Front shell of a toy robot's left upper arm. Datum: where the shoulder axis leaves the torso's side.

- The back shell meets it in the upright plane through the shoulder axis. Screws come from behind, 17 mm out at axis height, and 18.5 mm out and 23 mm down.
- Torso wall: 1.6 mm thick, with a 14.25 mm bore. Ribs inside it stop the arm at 90° forward and 25° back, and can be reached up to 12 mm from the axis.
- A rubber ring, 14 mm bore and 2 mm cord, lies between torso and arm and must be squeezed by 15 to 25%.
- Elbow: axis 38 mm below the datum, in a fork 19 mm wide centred 18.5 mm out. A 6.0 mm post enters from its outer cheek and an 8.9 mm tube from its inner one.
- A blue dome, 41 mm across with a 43.8 mm flange, is trapped 26.5 mm out and 13.5 mm up, facing outward and 30° up.
- 20 N at the hand, 104 mm from the shoulder.
- 100,000 a year.

All three axes, of shoulder, elbow and dome, lie in the seam. Each bore and groove is therefore half open in this shell, and a two-plate mould forms them without slides. The material is ABS, 1.6 mm thick.

The shoulder ends in a 14 mm stub with a 19 mm flange, which is trapped behind the torso wall when the torso closes. The flange carries the front halves of two lugs, which reach out to 12 mm for the stops. With the flange against the wall the ring has about 1.7 mm of room, and 1.5 at the least, which gives the squeeze asked for. Pulled sideways, the hollow stub sees 20 × 104 / 234, about 9 MPa.

The elbow is a hollow tongue, 18 mm wide, with a bore in each end wall: 9.25 mm for the tube and 6.25 mm for the post. Ribs tie the arm into the shoulder, and two keepers back the dome's flange. The screw bosses are in this half, so the front shows no screws. A slotted disc decorates it.

CAD program (CadQuery, mm):

```python
"""Left upper arm front, in the whole robot's coordinates: x points outward, y to the back, z up. The brief's datum lies at (41, 0, 214)."""

import math
import cadquery as cq

WALL = 1.6
RIB = 1.2
DRAFT, PIN_DRAFT = 0.7, 0.55
LEAD_IN = 0.3
PLAY = 0.1  # round a trapped piece
SLIDE = 0.25
PILOT_D, BOSS_D = 2.1, 5.2
SPIGOT = 1  # a boss enters the other half by this
SHOULDER_Z = 214
ELBOW_Z = 176
SHOULDER = [(0, 42.2), (15.3, 42.8), (17.5, 46.3), (18.8, 52), (18.8, 58), (17, 65), (12, 70), (0, 71)]
GUARD_AT, GUARD_TILT = (67.5, 227.5), 30
GUARD = [(0, -18), (13, -14.5), (21.5, -9.3), (25.3, -7.3), (26.6, -4.7), (25.5, -1.8), (22.7, 0), (0, 0.8)]
GUARD_WEB = [(51, -18.2, 215), (54, -17.5, 229), (63, -21.5, 227), (68, -19, 214), (57, -18.2, 210), (49, -16, 215), (52, -15, 231), (47.5, 0, 214), (51, 0, 236), (65, 0, 231), (76, 0, 205), (72, -10, 205.5), (62, -9, 203), (60, 0, 202)]  # blends it into the shoulder
DOME_D = 41
BICEP = [(49, 0, 206), (70, 0, 206), (49.3, 0, 192), (69.7, 0, 192), (49.7, -7, 205), (69.3, -7, 205), (50, -7, 192.3), (69, -7, 192.3), (53, -10.6, 205), (66, -10.6, 205), (53, -10.6, 192.4), (66, -10.6, 192.4)]
TONGUE_X, TONGUE_W, TONGUE_R = 59.5, 18, 10
SHOULDER_D, SHOULDER_WALL_X = 14, 41 - WALL  # stub and the inner face of its bearing
LUG_R = 12
LUG_T = 5.5
ELBOW_D = 9
ELBOW_PIN_D = 6
UPPER_ARM_SCREWS = [(58, 214), (59.5, 191)]
BADGE_AT = (52.5, 210.5)


def facets(points, inset=0.0):
    """The convex, faceted solid round the points, inset all round."""
    points = [cq.Vector(*p) for p in dict.fromkeys(points)]
    planes = {}
    for i, a in enumerate(points):
        for j, b in enumerate(points[:i]):
            for c in points[:j]:
                normal = (b - a).cross(c - a)
                if normal.Length < 1e-6:
                    continue
                normal = normal.normalized()
                heights = [normal.dot(p - a) for p in points]
                if min(heights) < -1e-6 and max(heights) > 1e-6:
                    continue  # cuts through the solid
                if max(heights) > 1e-6:
                    normal = normal * -1
                on_plane = frozenset(k for k, h in enumerate(heights) if abs(h) < 1e-6)
                planes[on_plane] = (normal, normal.dot(a) - inset)

    faces = []
    for normal, level in planes.values():
        flat = cq.Plane(normal * level, normal=normal)
        ring = [flat.toWorldCoords(p) for p in ((900, 900), (-900, 900), (-900, -900), (900, -900))]
        for other, limit in planes.values():
            over = [other.dot(p) - limit for p in ring]
            clipped = []
            for a, b, u, v in zip(ring, ring[1:] + ring[:1], over, over[1:] + over[:1]):
                if u < 1e-7:
                    clipped.append(a)
                if min(u, v) < -1e-7 and max(u, v) > 1e-7:
                    clipped.append(a + (b - a) * (u / (u - v)))
            ring = clipped
        ring = [p for k, p in enumerate(ring) if (p - ring[k - 1]).Length > 1e-5]
        if len(ring) > 2:
            faces.append(cq.Face.makeFromWires(cq.Wire.makePolygon(ring, close=True)))
    return cq.Workplane(obj=cq.Solid.makeSolid(cq.Shell.makeShell(faces)))


def doubled(points):
    """The points and their mirror images."""
    return [(x, s * y, z) for x, y, z in points for s in (1, -1)]


def whole(outline):
    """The closed outline of which this is the half."""
    return outline + [(-x, y) for x, y in outline[::-1] if x]


def grown(outline, by):
    edges = list(zip(outline, outline[1:] + outline[:1]))
    turn = math.copysign(1, sum(a[0] * b[1] - a[1] * b[0] for a, b in edges))
    normals = [cq.Vector(b[1] - a[1], a[0] - b[0]).normalized() * turn for a, b in edges]
    return [(cq.Vector(*p) + (m + n) * (by / (1 + m.dot(n)))).toTuple()[:2] for p, m, n in zip(outline, normals[-1:] + normals, normals)]


def square(u0, u1, v0, v1):
    return [(u0, v0), (u1, v0), (u1, v1), (u0, v1)]


def rib(outline, start, end):
    """A rib whose free edge is at start, and which thickens toward its root."""
    root = grown(outline, abs(end - start) * math.tan(math.radians(DRAFT)))
    return facets([(x, start, z) for x, z in outline] + [(x, end, z) for x, z in root])


def peg(at, d, start, end, draft=DRAFT):
    """A round of diameter d at start, which narrows toward end by the draft."""
    length = abs(end - start)
    base = cq.Plane((at[0], start, at[1]), (0.8, 0, 0.6), (0, end - start, 0))
    cone = cq.Solid.makeCone(d / 2, d / 2 - length * math.tan(math.radians(draft)), length)
    return cq.Workplane(obj=cone.moved(base.location))


def turned(profile, origin, way, inset=0.0, smooth=False):
    """A solid of revolution from (radius, place) pairs; smooth rounds all but the end faces."""
    way = cq.Vector(*way).normalized()
    out = cq.Vector(0, 1, 0) if abs(way.y) < 0.5 else cq.Vector(1, 0, 0)
    if inset:
        profile = [(0, profile[0][1] + inset), *grown(whole(profile), -inset)[1:len(profile) - 1], (0, profile[-1][1] - inset)]
    sketch = cq.Workplane(cq.Plane(origin, out, out.cross(way)))
    if smooth:
        sketch = sketch.moveTo(*profile[0]).lineTo(*profile[1]).spline(profile[2:-1], includeCurrent=True).lineTo(*profile[-1])
    else:
        sketch = sketch.polyline(profile)
    return sketch.close().revolve(360, (0, 0, 0), (0, 1, 0))


def guard_axis():
    tilt = math.radians(GUARD_TILT)
    return (GUARD_AT[0], 0, GUARD_AT[1]), (math.cos(tilt), 0, math.sin(tilt))


def upper_arm_skin(inset=0.0):
    half, r = TONGUE_W / 2, TONGUE_R
    tongue = [(TONGUE_X + s * (half - dx), y, z) for s in (1, -1) for y, dx in ((0, 0.05), (r - 2, 0.3), (2 - r, 0.3), (r, 2.3), (-r, 2.3)) for z in (200, ELBOW_Z - 0.5 + abs(y) / 10)]
    barrel = turned([(0, -half - 0.3), (r - 2.2, 0.2 - half), (r - 0.1, 2.4 - half), (r - 0.1, half - 2.4), (r - 2.2, half - 0.2), (0, half + 0.3)], (TONGUE_X, 0, ELBOW_Z), (1, 0, 0), inset)
    shoulder = turned(SHOULDER, (0, 0, SHOULDER_Z), (1, 0, 0), inset, True)
    guard = turned(GUARD, *guard_axis(), inset, True)
    return shoulder.union(
        guard.add(facets(doubled(BICEP), inset))
        .add(facets(doubled(GUARD_WEB), inset))
        .add(facets(tongue, inset))
        .add(barrel)
    )


def boss(at):
    """A bored boss whose tip enters the other half."""
    return peg(at, BOSS_D, SPIGOT, -40, -DRAFT).cut(peg(at, PILOT_D, SPIGOT, SPIGOT - 9.5 * PILOT_D, PIN_DRAFT))


def spigot(at):
    r, hole = BOSS_D / 2 - PLAY, PILOT_D / 2
    profile = [(hole, 0), (r, 0), (r, SPIGOT - LEAD_IN), (r - LEAD_IN, SPIGOT), (hole + LEAD_IN, SPIGOT), (hole, SPIGOT - LEAD_IN)]
    return turned(profile, (at[0], 0, at[1]), (0, 1, 0))


def dome_envelope(more=0.0):
    r = DOME_D / 2 + more
    return turned([(0, -3.6 - more), (r + 1.4, -3.1 - more), (r + 1.4, -1.9 + more), (r, -1.8 + more), (r, 3), (0, 3.5)], *guard_axis())


def make_left_upper_arm_front():
    r, x = SHOULDER_D / 2, SHOULDER_WALL_X
    stub = turned([(0, x - 2.75), (r + 2.5, x - 2.35), (r + 2.5, x - 0.35), (r, x - 0.2), (r, 43.5), (0, 43.5)], (0, 0, SHOULDER_Z), (1, 0, 0))
    lugs = (
        cq.Workplane("XZ", origin=(x - 1.65, 0, SHOULDER_Z))
        .pushPoints([(0, s * (LUG_R + r - 1.5) / 2) for s in (1, -1)])
        .rect(2.3, LUG_R - r + 1.5)
        .extrude(LUG_T / 2, both=True)
    )
    webs = [rib(square(46, 74, 196.3, 196.3 + RIB), 1, -25), rib(square(50.5, 50.5 + RIB, 197, 222), 1, -25)]  # tie the arm into the shoulder
    (gx, _, gz), (nx, _, nz) = guard_axis()
    keepers = [rib([(gx + n * nx - s * d * nz, gz + n * nz + s * d * nx) for d, n in square(19.3, 27, -4.4, -2.9)], 1, -20) for s in (1, -1)]

    cavity = upper_arm_skin(WALL)
    for piece in [boss(at) for at in UPPER_ARM_SCREWS] + keepers + webs:
        cavity = cavity.cut(piece)

    # slotted like a big screw
    slot = cq.Workplane("XZ", origin=(BADGE_AT[0], -20, BADGE_AT[1])).slot2D(7, 1.4).extrude(-0.6)

    half = (
        upper_arm_skin()
        .union(stub.add(lugs).add(peg(BADGE_AT, 17, -10, -19, 3)).add(peg(BADGE_AT, 11.5, -18, -20, 5)))
        .cut(slot)
        .cut(cavity)
        .intersect(cq.Workplane("XZ").rect(600, 600).extrude(100))
    )

    # openings for the dome, the shoulder and the elbow
    reach = TONGUE_W / 2 + 1
    half = (
        half.cut(dome_envelope(PLAY))
        .cut(cq.Workplane("YZ", origin=(35, 0, SHOULDER_Z)).circle((SHOULDER_D - 5.6) / 2).extrude(11))
        .cut(cq.Workplane("YZ", origin=(TONGUE_X, 0, ELBOW_Z)).circle((ELBOW_D + SLIDE) / 2).extrude(-reach))
        .cut(cq.Workplane("YZ", origin=(TONGUE_X, 0, ELBOW_Z)).circle((ELBOW_PIN_D + SLIDE) / 2).extrude(reach))
    )
    for at in UPPER_ARM_SCREWS:
        half = half.union(spigot(at))
    return half


result = make_left_upper_arm_front()
```
